The index finger, middle finger and thumb of an artificial hand are metal plates that end in a tang 4.4 mm wide and 3 mm thick, with a rounded end and about 10 mm of free length. Each tang needs a soft end, so that the metal does not cut through the silicone skins drawn over it when the tips press together with up to 100 N. The pocket inside the skin is rounded at its end; behind that it measures, the narrow way, about 8 mm in the index finger, 9 mm in the middle finger and 12 mm in the thumb. The part must stay on while the skins are stretched over it, and come off again by hand for repair. With three in each hand and 20 hands a year, we need 60.

All three tangs are alike, so one cap serves them all and one mould makes all 60. Silicone is soft, and the same kind of material as the skins around it.

The cap is 7.6 mm across and 12 mm long, just under the index finger's 8 mm pocket. In the thumb about 2 mm of room is left on each side, which closes where the skin is pressed against the cap. Its end is rounded with a 3.4 mm radius, to follow the pocket and spread the pressure.

The socket is 9 mm deep, which leaves 3 mm of silicone ahead of the metal. It measures 4.2 x 2.8 mm, 0.2 mm less than the tang each way, so the cap grips by its own stretch, without glue, and can be pulled off. At the socket's corners 1.3 mm of wall remains.

It is pressed in a mould that parts at the cap's mouth, with a core for the socket. The parting line then lies at the mouth, away from the gripping end. How long it lasts at 100 N is to be tested.

CAD program (build123d, mm):

```python
"""Tip pad. A cap that is pushed over a digit's tang; its mouth is z = 0."""

from build123d import *

DIGIT_T = 3
TANG_R, PAD_D, PAD_L, PAD_SOCKET = 2.2, 7.6, 12, 9
BOTTOM = (Align.CENTER, Align.CENTER, Align.MIN)

with BuildPart() as pad:
    Cylinder(PAD_D / 2, PAD_L, align=BOTTOM)
    fillet(pad.edges().sort_by(Axis.Z)[-1], PAD_D / 2 - 0.4)
    Box(2 * TANG_R - 0.2, DIGIT_T - 0.2, PAD_SOCKET, align=BOTTOM, mode=Mode.SUBTRACT)

result = pad.part
```
